This shell covers the front half of a round floor robot (2.5 kg, 0.31 m/s) and slides 4 mm aft on touching furniture. Radii are from the body's centre, bearings from the nose, z from the floor.

- Outside: radius 170.8 at the lower edge, z 17.3. Fixed side panels start 9.5 mm behind the centre.
- Fixed top panels inside it: their edge lies at radius 151.5 out to bearing ±44, and at 144.5 beyond.
- Deck it rests on: z 65, with fore-and-aft slots 4.4 wide at radius 154.5, bearings ±60.
- Fixed stops at the nose: radius 163.7 at z 17.6 to 19.6, and 161.3 at z 63 to 65.
- Beside the low stop a fixed lip runs on at radius 162, with fore-and-aft slots 6.4 wide at the retainer's screws on bearings ±16.5 and ±48.5.
- A retainer closes it from below at z 17.3, with 2.4 mm holes at radius 164.5, bearings ±16.5, ±48.5, ±79.5.
- Two levers press forward at z 32, bearings ±23, 1.5 N each.
- Five infrared boards look out at z 50, bearings 0, ±31, ±63, through a flush 1.8 mm window.
- A 22.5 mm turret sits at radius 157, z 75.5. Its 18.4 mm spigot reaches 2.8 mm down, and a 5.9 mm infrared receiver sits in a hole under it.

30,000 a year.

The knock is 0.5 x 2.5 x 0.31² = 0.12 J, and the levers take little of it, so the wall itself must land on the stops. I make it 3 mm thick in moulded ABS. Its inside then lies 4 mm from both stops, and since one is low and one high, the shell does not tip.

The window lies in a recess that leaves 1.2 mm of wall behind it, so it must be bonded to restore the 3 mm. The five eye openings all run fore and aft, not radially: one core pulled forward forms them together with the window's bed.

Ribs slide on the deck, and two 3.9 mm pegs run in its slots. Six bosses rise to z 26 for the retainer's 2.2 mm screws. A round foot carries the turret. The outer wall leans in by 3 degrees, which also frees it from the mould. The bosses stand 5 mm in from the wall under the closed top and would lock a core drawn downward, so the mould needs six lifters that move inward above them.

CAD program (FreeCAD, mm):

```python
"""Bumper."""

import FreeCAD as App
import Part
from FreeCAD import Vector
from math import acos, cos, radians, sin, tan

WALL, LEAST_DRAFT = 2, 0.55
GATE_ROOM = 0.6
DECK_Z = 63
DECK_TOP = 65
PILOT = {2.2: 1.75, 2.6: 2.1}
BUMPER_R = 170.8
BUMPER_Z = 17.3
BUMPER_LEAN = 3
BUMPER_WALL = 3
BUMPER_STEP, BUMPER_INNER, SHOULDER_INNER = 43, 156.5, 150
BUMPER_END = ((-8, 146), (3, 166), (3, 180))
BUMPER_SCREWS, BUMPER_SCREW_R, BUMPER_BOSS_TOP = (16.5, 48.5, 79.5), 164.5, 26
GUIDE_BEARING, GUIDE_R, GUIDE_D = 60, 154.5, 4
WINDOW = ((-180, 25), (-15, 26.5, 2), (-15, 59, 2), (-120, 60, 2), (-125, 65, 2), (-180, 65.6))
WINDOW_T = 1.8
WINDOW_SEAM = 0.25
TURRET_X = -157
TURRET_D = 22.5
LENS_Z = 75.5
EYES = (-63, -31, 0, 31, 63)
EYE_Z = 55

ORIGIN = Vector(0, 0, 0)


def slope(angle):
    return tan(radians(angle))


def polar(r, angle, centre=(0, 0)):
    return centre[0] + r * cos(radians(angle)), centre[1] + r * sin(radians(angle))


def bearing(r, angle):
    """A place at that angle from the nose, toward the right side."""
    return polar(r, 180 - angle)


def facing(angle, shape):
    """The shape turned to that bearing, so that its x points outward."""
    return shape.rotated(ORIGIN, Vector(0, 0, 1), 180 - angle)


def both(points):
    return [(p[0], side * p[1], *p[2:]) for p in points for side in (1, -1)]


def symmetric(half):
    return [*half, *((p[0], -p[1], *p[2:]) for p in reversed(half))]


def rect(x0, x1, y0, y1, r=0):
    return [(x0, y0, r), (x1, y0, r), (x1, y1, r), (x0, y1, r)]


def centred(at, length, width, r=0):
    return rect(at[0] - length / 2, at[0] + length / 2, at[1] - width / 2, at[1] + width / 2, r)


def outline(points, inset=0.0, z=0.0):
    """A polygon of corners (x, y) or (x, y, radius), set in by inset."""
    spots = [Vector(p[0], p[1], z) for p in points]
    way = 1 if sum(a.cross(b).z for a, b in zip(spots, spots[1:] + spots[:1])) > 0 else -1
    corners = []
    for k, spot in enumerate(spots):
        before = (spot - spots[k - 1]).normalize()
        after = (spots[(k + 1) % len(spots)] - spot).normalize()
        corner = spot + Vector(0, 0, way).cross(before + after) * (inset / (1 + before.dot(after)))
        if len(points[k]) < 3 or not points[k][2]:
            corners.append([corner])
            continue
        r = max(points[k][2] - inset * (1 if before.cross(after).z * way > 0 else -1), 0.3)
        half = acos(before.dot(after)) / 2
        corners.append([corner - before * (r * tan(half)),
                        corner + (after - before).normalize() * (r * (1 / cos(half) - 1)),
                        corner + after * (r * tan(half))])
    edges = []
    for this, following in zip(corners, corners[1:] + corners[:1]):
        if len(this) == 3:
            edges.append(Part.Arc(*this).toShape())
        edges.append(Part.makeLine(this[-1], following[0]))
    return Part.Wire(edges)


def slab(points, z0, z1, draft=0.7, inset=0.0):
    """That outline from z0 to z1, narrowing by the draft on its way."""
    if not draft:
        return Part.Face(outline(points, inset, z0)).extrude(Vector(0, 0, z1 - z0))
    return Part.makeLoft([outline(points, inset, z0), outline(points, inset + abs(z1 - z0) * slope(draft), z1)], True, True)


def peg(at, d, z0, z1, draft=0.7):
    """Diameter d at z0, narrowing by the draft toward z1."""
    base, height = Vector(at[0], at[1], min(z0, z1)), abs(z1 - z0)
    if not draft:
        return Part.makeCylinder(d / 2, height, base)
    end = d / 2 - height * slope(draft)
    low, high = (d / 2, end) if z1 > z0 else (end, d / 2)
    return Part.makeCone(low, high, height, base)


def bore(at, d, z0, z1):
    return peg(at, d, z0, z1, 0)


def pilot(at, size, mouth, end):
    """The cored hole for a thread-forming screw of that size."""
    return peg(at, PILOT[size] + 0.08, mouth, end, LEAST_DRAFT)


def along_y(points, y0, y1):
    """An outline in x and z, drawn from y0 to y1."""
    return slab(points, -y0, -y1, 0).rotated(ORIGIN, Vector(1, 0, 0), 90)


def round_nose(points, reach):
    """A profile of (r, z) revolved about z, as far as reach to each side of the nose."""
    spots = [Vector(r, 0, z) for r, z in points]
    profile = Part.Face(Part.makePolygon(spots + spots[:1]))
    profile.rotate(ORIGIN, Vector(0, 0, 1), 180 - reach)
    return profile.revolve(ORIGIN, Vector(0, 0, 1), 2 * reach)


def bumper_r(z):
    return BUMPER_R - (z - BUMPER_Z) * slope(BUMPER_LEAN)


def bumper_body(inset=0.0, inner=(BUMPER_INNER, SHOULDER_INNER)):
    """Two raised shoulders and the low brow between them, as one filled shape; with an inset, the room under them."""
    foot, drop = BUMPER_Z - 4 * inset, inset * WALL / BUMPER_WALL
    shoulders = [(inner[1], foot), (bumper_r(foot) - inset, foot), (bumper_r(70 - drop / 2) - inset, 70 - drop / 2), (162 - inset * 0.2, 73.8 - drop),
                 (inner[1], 73.8 - drop + (162 - inner[1]) * 0.06)]
    over_brow = [(100, 60 if not inset else 72), (inner[0] - 0.1, 60 if not inset else 72), (inner[0], 70.4 - drop + (164.5 - inner[0]) * 0.05),
                 (164.5 - inset * 0.3, 70.4 - drop), (171.8 - inset * 1.4, 63.6), (185, 63.6), (185, 85), (100, 85)]
    nose = slab([(0, 0), bearing(300, BUMPER_STEP), bearing(300, -BUMPER_STEP)], 62, 84, -42, 10 - inset * 0.9)
    return round_nose(shoulders, 100).cut(round_nose(over_brow, 60).common(nose))


def bumper_reach():
    return slab(symmetric([(-190, 180), *reversed(BUMPER_END)]), 80, 10, -0.6, 0.6)


def window_band(inner, outer):
    band = round_nose([(bumper_r(20) - inner, 20), (bumper_r(20) - outer, 20), (bumper_r(70) - outer, 70), (bumper_r(70) - inner, 70)], 89)
    return band.common(along_y(WINDOW, -180, 180))


def bumper_screws():
    return both([bearing(BUMPER_SCREW_R, a) for a in BUMPER_SCREWS])


def eye_openings():
    # drawn in y and z, along x
    return [slab(centred((bearing(166, a)[1], EYE_Z - 5), 22 * cos(radians(a)) + 2, 13, 2), -30, -175, -0.7).rotated(ORIGIN, Vector(1, 1, 1), 120)
            for a in EYES]


def eye_edges():
    """Blunts the rear edge of the outer two openings, which meet the wall at a flat angle"""
    low, high = EYE_Z - 11, EYE_Z + 1
    return [along_y([(-70, low), (-63.6, low), (-62, high), (-70, high)], side * 153.5, side * 160) for side in (1, -1)]


def sill_relief():
    """Widens the seam under the middle of the window, for the window's gate mark"""
    low, high = WINDOW[0][1] + WINDOW_SEAM - GATE_ROOM, WINDOW[0][1] + 1
    return round_nose([(bumper_r(low) - WINDOW_T, low), (BUMPER_R + 1, low - 0.05), (BUMPER_R + 1, high), (bumper_r(high) - WINDOW_T, high)], 2.5)


bumper = bumper_body()
bumper = bumper.cut(bumper_body(BUMPER_WALL, (140, 135)))
bumper = bumper.common(bumper_reach())
bumper = bumper.cut([slab([bearing(BUMPER_INNER - 0.2, side * 40), bearing(BUMPER_INNER - 0.4, side * (BUMPER_STEP + 1)),
                           bearing(SHOULDER_INNER - 0.5, side * 48), bearing(140, side * 40)], 60, 80, 0)
                     for side in (1, -1)] + [window_band(WINDOW_T, -3)])
bumper = bumper.cut([*eye_openings(), *eye_edges(), sill_relief()])

turret_foot = peg((TURRET_X, 0), TURRET_D, LENS_Z, 68.6, -LEAST_DRAFT)  # the turret's foot
turret_root = peg((TURRET_X, 0), TURRET_D - 0.2, 69, 66, -1).common(
    round_nose([(165, 66), (bumper_r(66) - 0.1, 66), (bumper_r(69), 69), (165, 69)], 10))
bumper = bumper.multiFuse([turret_foot, turret_root]).removeSplitter()
bumper = bumper.cut([bore((TURRET_X, 0), TURRET_D - 4, LENS_Z, LENS_Z - 3), peg((TURRET_X, 0), TURRET_D - 6, LENS_Z, 71.2),
                     bore((TURRET_X, 0), 6, 68, 72)])

bosses = []
for a in BUMPER_SCREWS:
    for side in (1, -1):
        bosses.append(facing(side * a, slab([(BUMPER_SCREW_R - 2.3, -2.3, 2.2), (168.1, -2.3), (168.1, 2.3), (BUMPER_SCREW_R - 2.3, 2.3, 2.2)],
                                            BUMPER_Z, BUMPER_BOSS_TOP, -0.7)))
bumper = bumper.multiFuse(bosses).removeSplitter()
bumper = bumper.cut([pilot(at, 2.2, BUMPER_Z, BUMPER_BOSS_TOP - 1.2) for at in bumper_screws()])

ribs = [facing(side * a, slab(rect(r, r + 6, -0.6, 0.6), DECK_TOP + 0.1, top, -0.7))  # ribs that slide on the deck
        for side in (1, -1) for a, r, top in ((8, 157.2, 69.4), (27, 157.2, 69.4), (68, 152, 73))]
bumper = bumper.multiFuse(ribs).removeSplitter()
guides = [peg(at, GUIDE_D - 0.1, DECK_Z - 0.5, 73, -0.6) for at in both([bearing(GUIDE_R, GUIDE_BEARING)])]
bumper = bumper.multiFuse(guides).removeSplitter()

result = bumper
Part.show(result)
```
